Behind each motor of a gripper sits a round encoder board, 1 mm thick, which must be held over a spinning magnet at the right height, centre and angle. Heights are from the motor's rear face, positions from its axis.

- Motor: a boss of 12 mm, 0.8 high, with one flat 5.3 mm from the axis on the +x side; M2 threads at x ±8.5. Leads come out at y 9.3 and run straight up.
- Magnet and holder: 8 mm across, turning, up to 3.7.
- Board: underside at 6.5; holes of 1.6 mm at radius 7, at 45° and 135° from x; screw holes in line with the motor's threads.

Nothing may stand out more than 11.5 mm from the axis. The motor's rear gets warm. Two per gripper, so 3,000 a year.

Height, centre and angle all come from one small moulding. At 3,000 a year with pegs and a flatted bore, a mould suits it better than cutting each one. Glass-filled PBT stays stiff and keeps its size on a warm motor.

The bore copies the boss, flat included, with 0.1 mm of play a side, so the ring can go on in only one position. Two pegs of 1.5 mm on top enter the board's holes and carry that angle on to the chip.

The body is 6.5 mm high and 16 mm across. That leaves at least 1.4 mm round the magnet's holder and keeps clear of the leads at 9.3 mm. Two ears, 4.8 mm wide, take the M2 screws, which clamp board, ring and motor together. Over the ears it measures 21.8 mm.

The round wall is about 1.9 mm thick. Outside and bore have 0.5° of draft, so that the ring leaves the mould.

CAD program (build123d, mm):

```python
"""Encoder ring. A motor's flatted rear boss centres and clocks it, and its two pegs hold the encoder board over the magnet."""

import math
from build123d import *

EDGE = 0.3
CLEAR = {2: 2.2, 2.5: 2.7, 3: 3.4}


def both_sides(*points):
    return [(side * x, y) for x, y in points for side in (1, -1)]


def on_circle(radius, count, start=0):
    return [(radius * math.cos(a), radius * math.sin(a)) for a in (math.radians(start + 360 * k / count) for k in range(count))]


REAR_BOSS_D = 12
REAR_BOSS_FLAT = 11.3
RING_D, RING_H, RING_EAR_W, RING_PLAY, DRAFT = 16, 6.5, 4.8, 0.2, 0.5
PEGS = on_circle(7, 4, 45)[:2]
PEG_D = 1.5
PEG_H = 1.5
ENCODER_SCREWS = both_sides((8.5, 0))
BASE = (Align.CENTER, Align.CENTER, Align.MIN)
HANG = (Align.CENTER, Align.CENTER, Align.MAX)


def sink(d, depth):
    Cylinder(d / 2, depth, align=HANG, mode=Mode.SUBTRACT)


def above(z, points=((0, 0),)):
    """Places on a face that looks up."""
    return Locations(*[(x, y, z) for x, y in points])


def span(x, y, radius=0, mode=Mode.ADD):
    """A rectangle between two x and two y."""
    with Locations((sum(x) / 2, sum(y) / 2)):
        size = abs(x[1] - x[0]), abs(y[1] - y[0])
        RectangleRounded(*size, radius, mode=mode) if radius else Rectangle(*size, mode=mode)


def across(width):
    return -width / 2, width / 2


def corners(sketch):
    """The vertices at which an outline breaks."""
    def breaks(vertex):
        point = Vector(vertex)
        ways = [e.tangent_at(k) for e in sketch.edges() for k in (0, 1) if (e.position_at(k) - point).length < 1e-5]
        return len(ways) == 2 and ways[0].cross(ways[1]).length > 0.01
    return [v for v in sketch.vertices() if breaks(v)]


def d_outline(d, over_flat):
    """A round with one flat, on its +x side."""
    with BuildSketch() as outline:
        Circle(d / 2)
        span((over_flat - d / 2, d), across(d), mode=Mode.SUBTRACT)
    return outline.sketch


with BuildPart() as ring:
    with BuildSketch() as outline:
        Circle(RING_D / 2)
        SlotCenterToCenter(2 * ENCODER_SCREWS[0][0], RING_EAR_W)
        fillet(corners(outline), 1)
    extrude(amount=RING_H, taper=DRAFT)
    extrude(d_outline(REAR_BOSS_D + RING_PLAY, REAR_BOSS_FLAT + RING_PLAY), amount=RING_H, taper=-DRAFT, mode=Mode.SUBTRACT)
    with above(RING_H, ENCODER_SCREWS):
        sink(CLEAR[2], RING_H)
    with above(RING_H, PEGS):
        Cylinder(PEG_D / 2, PEG_H, align=BASE)
    chamfer(ring.edges().group_by(Axis.Z)[-1], EDGE)

result = ring.part
```
